Two uprights hold the ends of a sill, and on that sill rests the drive of a pick-and-place arm. The arm swings to and fro about 35 times a minute for two shifts a day. Heights are from the floor.

- Each post stands on a skirt tube whose top is at 235 mm.
- The sill, 38.1 mm high and 63.5 mm deep, butts against the post's side with its top at 945 mm.
- On the right-hand post a 12.7 mm base plate also rests at 945 mm, so nothing may stand above that.
- Worst load on one post: 1.3 kN down, from the drive's weight and its peak torque, with 100 N sideways along the sill.
- Food hall, crumbs, daily wiping.
- Fifty are needed a year.

This is a short column with a repeated side load. Taken as a cantilever, 100 N at 710 mm gives 71 N·m. A 38.1 × 63.5 × 3 mm tube has about 7,000 mm³ of section modulus in its weaker direction, so the stress is 10 MPa. The 1.3 kN adds 2.3 MPa. Both are low enough for welds that see millions of swings.

I turn the 63.5 mm side to match the sill's depth, so the two meet flush and can be welded all round. 304 needs no paint that wiping would wear off.

The post is one straight saw cut at each end, 710 mm apart, from the skirt's top to the underside of the base plate. It has no holes, so both posts are the same and can't be fitted the wrong way up. The right-hand post's top is closed by the base plate, which doesn't reach the left-hand post. As drawn, that post's top is still open: a pocket 710 mm deep with a mouth of about 32 × 57 mm, which catches crumbs and which no wiping can clean. So I ask the designer of the frame's tube caps for one more before the frame is made: 3 mm of 304, 36 × 61 mm, welded all round onto the left-hand post's top and ground flush. It brings that top to 948 mm, and the posts themselves stay the same.

CAD program (CadQuery, mm):

```python
"""Drive post, upright along z and centred on the origin, which lies 590 mm above the floor; x runs along the sill."""

import cadquery as cq

TUBE, DEEP, SKIRT, TUBE_WALL, TUBE_CORNER = 38.1, 63.5, 127, 3, 5
UNDERSIDE = 108
SKIRT_TOP = UNDERSIDE + SKIRT
SILL_TOP = 945


def hollow_section(wide, high, length):
    """Rectangular tube along z."""
    bore = (
        cq.Workplane("XY")
        .box(wide - 2 * TUBE_WALL, high - 2 * TUBE_WALL, length)
        .edges("|Z")
        .fillet(TUBE_CORNER - TUBE_WALL)
    )
    return cq.Workplane("XY").box(wide, high, length).edges("|Z").fillet(TUBE_CORNER).cut(bore)


# the base plate closes the right-hand post's top; the left-hand one's stays open until the frame has one more tube cap
result = hollow_section(TUBE, DEEP, SILL_TOP - SKIRT_TOP)
```
